A musical movement needs a brake that keeps its tempo steady while the mainspring weakens. This piece does that on the fastest shaft, and it also gives a stop lever something to catch. Heights are from the collar it sits on.

- Shaft: 1.6 mm thick, 2.3 mm long above the collar; the piece must hold by itself.
- Fixed cup round the shaft: 9.8 mm bore, from 1.1 mm up to a roof at 2.8 mm.
- Normal speed 1,750 to 2,250 rpm, with only about 0.03 N mm available.
- The stop lever comes in 6.9 mm or more from the axis. Its underside rests at 3.0 mm and drops to 1.1 mm.
- The cup's wall is 6.1 mm in outer radius, and other parts leave a radius of 8.3 mm.
- Quiet and balanced.
- 50,000 a year.

I let speed itself apply the brake: soft wings that fly out and rub in the cup. Moulded in rubber, the piece needs no springs or pivots.

Two curved wings start at opposite ends of a cross-bar and sweep about 150 degrees round. Each has a root 1.5 mm thick and 1.7 mm high, then a pad 1.9 mm thick that reaches down beside the arm and holds two brass pins, 2.2 mm thick and 2.5 mm long. At rest they are 0.3 mm from the cup. I estimate that they touch at about 1,700 rpm. That depends on the rubber and has to be tested.

The pins are there because plain rubber wings, 0.8 mm thick, are too light to hold 2,250 rpm on a full spring. Each weighs about 0.017 g, so at that speed the two press on the cup with at most 0.0034 N beyond what bends them out; even at a friction coefficient of 1 that brakes with 0.016 N mm, about half of the 0.03 N mm that drives the shaft. Two pins add 0.16 g to a wing and raise its pressure to about 0.012 N. Seen from the roof the shaft turns clockwise, so the free ends trail and friction eases them: at a coefficient of 0.4 each still presses with 0.0078 N, and the two brake with 2 x 0.4 x 0.0078 N x 4.9 mm = 0.031 N mm. Dry rubber usually grips plastic better than that, but it has to be tested too.

On a 0.8 mm root the weighted wings would touch below 700 rpm. The 1.5 mm root brings that back to about 1,700 rpm, in rubber with a modulus of about 4 MPa.

The pins' seats are open toward the hub, so that the mould needs no thin steel there, and spinning presses the pins into them. They fit without stretching the rubber, which would narrow the gap to the cup, and are glued in, flush with the underside.

Below the cup runs an arm, 15.6 mm long and 0.8 mm thick. At each end a lug stands up outside the cup's wall, to 2.5 mm. The resting lever clears it by 0.5 mm; dropped, it reaches 1.4 mm into its path. Two lugs keep the piece balanced and catch within half a turn.

The 1.35 mm bore stretches over the 1.6 mm shaft and grips without glue.

CAD program (CadQuery, mm):

```python
"""Rotor. The stop arm with its two lugs, and two weighted wings that fly out against the cup from about 1,700 rpm."""

from math import cos, radians, sin
import cadquery as cq

ROOF = 20.6
ROTOR_Z = 17.8
ROTOR_SEAT = 1.6
CUP_R, ARM_T, WING_GAP, LUG_H = 4.9, 0.8, 0.3, 1.7
ROOT_T, PAD_R, PAD_START, WING_END = 1.5, 2.7, 48, 150  # the pads' inner radius, and angles from the wing's root
PIN_D, PIN_R, PINS = 2.2, 3.1, (75, 123)  # brass weights 2.5 long, glued into the pads; only their seats are drawn


def polar(r, angle):
    return r * cos(radians(angle)), r * sin(radians(angle))


def level(z):
    return cq.Workplane("XY", origin=(0, 0, z))


wing = CUP_R - WING_GAP
wing_h = ROOF - 0.3 - ROTOR_Z - ARM_T

arm = (
    level(0).rect(15.6, 1.6).extrude(ARM_T)
    .union(level(0).circle(1.8).extrude(ARM_T))
)

gap = level(ARM_T).polyline([(0, 0), polar(7, WING_END), (-7, 4), (-7, 0)]).close().extrude(wing_h)
pad = (
    level(0).circle(wing).circle(PAD_R).extrude(ARM_T + wing_h)
    .intersect(level(0).polyline([(0, 0), polar(8, PAD_START), polar(8, WING_END)]).close().extrude(ARM_T + wing_h))
)
seats = (
    level(0).pushPoints([polar(PIN_R, a + turn) for a in PINS for turn in (0, 180)])
    .circle(PIN_D / 2).extrude(ARM_T + wing_h)
)
wings = (
    level(ARM_T).circle(wing).circle(wing - ROOT_T).extrude(wing_h)
    .cut(gap)
    .cut(gap.rotate((0, 0, 0), (0, 0, 1), 180))
    .union(pad)
    .union(pad.rotate((0, 0, 0), (0, 0, 1), 180))
    .cut(seats)
    .union(level(ARM_T).rect(2 * wing - 0.6, 1.2).extrude(wing_h))
    .union(level(ARM_T).circle(1.8).extrude(wing_h))
)

lugs = level(ARM_T).pushPoints([(-7.2, 0), (7.2, 0)]).rect(1.2, 1.6).extrude(LUG_H)

result = (
    arm.union(wings)
    .union(lugs)
    .faces("<Z").workplane(origin=(0, 0, 0))
    .hole(ROTOR_SEAT - 0.25)
)
```
